This is the first gear in a small toy's drive, pushed onto the motor and never removed. All distances run from the motor's front face.

The motor has a 6 mm boss, 1.6 long, and a knurled 2 mm shaft that ends at 7.0. The pinion drives a crown gear of 24 teeth, module 0.5, at 3 to 1. The crown's axis crosses the motor's at right angles, 10.9 from the face. Its teeth lie between radii 5.8 and 7.0, their roots 2.7 below the motor's axis. Its hub, radius 1.9, stands high enough to foul the pinion.

Speed is 8,000 rpm at 0.5 mN·m, with about 1.5 at stall. It runs in grease. It must not slip or split over the toy's life. 200,000 a year.

Splitting is the main risk: 3 to 1 on 24 teeth leaves only 8 teeth, and a 2 mm shaft inside them. An unshifted root would leave 0.32 mm of wall round the bore. I shift the profile out by 0.35 module, which brings the wall to about 0.5 mm. Full teeth would then reach 2.675 mm, only 0.025 mm short of the crown's roots, so I stub them to an addendum of 0.75 module. The tips reach 2.55 mm, 0.15 mm clear of the roots.

Acetal runs well in grease and takes the press fit. The bore is 1.96 mm, a strain of 2% on the shaft. It is blind, 4.4 mm deep, so the pinion stops on the shaft's end and needs no setting gauge. The closed end also lets me gate the moulding on its axis, which leaves no weld line along the stretched wall.

The pinion runs from 2.6 to 7.9 mm. That covers the crown's teeth, at 3.9 to 5.1 mm, and ends 1.1 mm before its hub.

The model, in build123d:

```python
"""Motor pinion. Closed at its far end, which stops on the motor's shaft.
z = 0 is its open end, 2.6 mm in front of the motor's face; z points away from the motor."""

import math
from build123d import *

GEAR_BORE = 1.96
MODULE = 0.5
BACKLASH = 0.06
SHIFT = 0.35
MOTOR_TEETH = 8
MOTOR_SHAFT = 7
PINION_FROM = 2.6
PINION_LENGTH = 5.3


def rod(start, end, diameter, draft=0.0):
    length = (end - start).length
    at = Plane(start, z_dir=end - start)
    if not draft:
        return Solid.make_cylinder(diameter / 2, length, at)
    return Solid.make_cone(diameter / 2, diameter / 2 + length * math.tan(math.radians(draft)), length, at)


def z_rod(x, y, diameter, z0, z1, draft=0.0):
    return rod(Vector(x, y, z0), Vector(x, y, z1), diameter, draft)


def involute(angle):
    return math.tan(angle) - angle


def half_tooth(teeth, shift, radius):
    """Half the angle that a tooth of 20 degrees takes up at that radius."""
    pressure = math.radians(20)
    base = MODULE * teeth / 2 * math.cos(pressure)
    thickness = MODULE * (math.pi / 2 + 2 * shift * math.tan(pressure)) - BACKLASH
    return thickness / (MODULE * teeth) + involute(pressure) - involute(math.acos(min(base / radius, 1)))


def toothed(teeth, flank):
    """The outline of a gear from three points (radius, angle) of its flank, root to tip."""
    def at(k, way, i):
        radius, angle = flank[i]
        return Vector(radius, 0).rotate(Axis.Z, 360 * k / teeth + way * math.degrees(angle))
    edges = []
    for k in range(teeth):
        edges += [Edge.make_three_point_arc(*(at(k, -1, i) for i in (0, 1, 2))), Edge.make_line(at(k, -1, 2), at(k, 1, 2)),
                  Edge.make_three_point_arc(*(at(k, 1, i) for i in (2, 1, 0))), Edge.make_line(at(k, 1, 0), at(k + 1, -1, 0))]
    return Face(Wire(edges))


def spur(teeth):
    """Pinions are shifted out and stubbed, wheels shifted in as far."""
    shift, addendum = (SHIFT, 0.75) if teeth < 17 else (-SHIFT, 1)
    pitch = MODULE * teeth / 2
    root, tip = pitch + MODULE * (shift - 1.4), pitch + MODULE * (shift + addendum)
    return toothed(teeth, [(r, half_tooth(teeth, shift, r)) for r in (root, (root + 2 * tip) / 3, tip)])


with BuildPart() as pinion:
    extrude(spur(MOTOR_TEETH), PINION_LENGTH, dir=(0, 0, 1))
    add(z_rod(0, 0, GEAR_BORE, 0, MOTOR_SHAFT - PINION_FROM), mode=Mode.SUBTRACT)

result = pinion.part
```
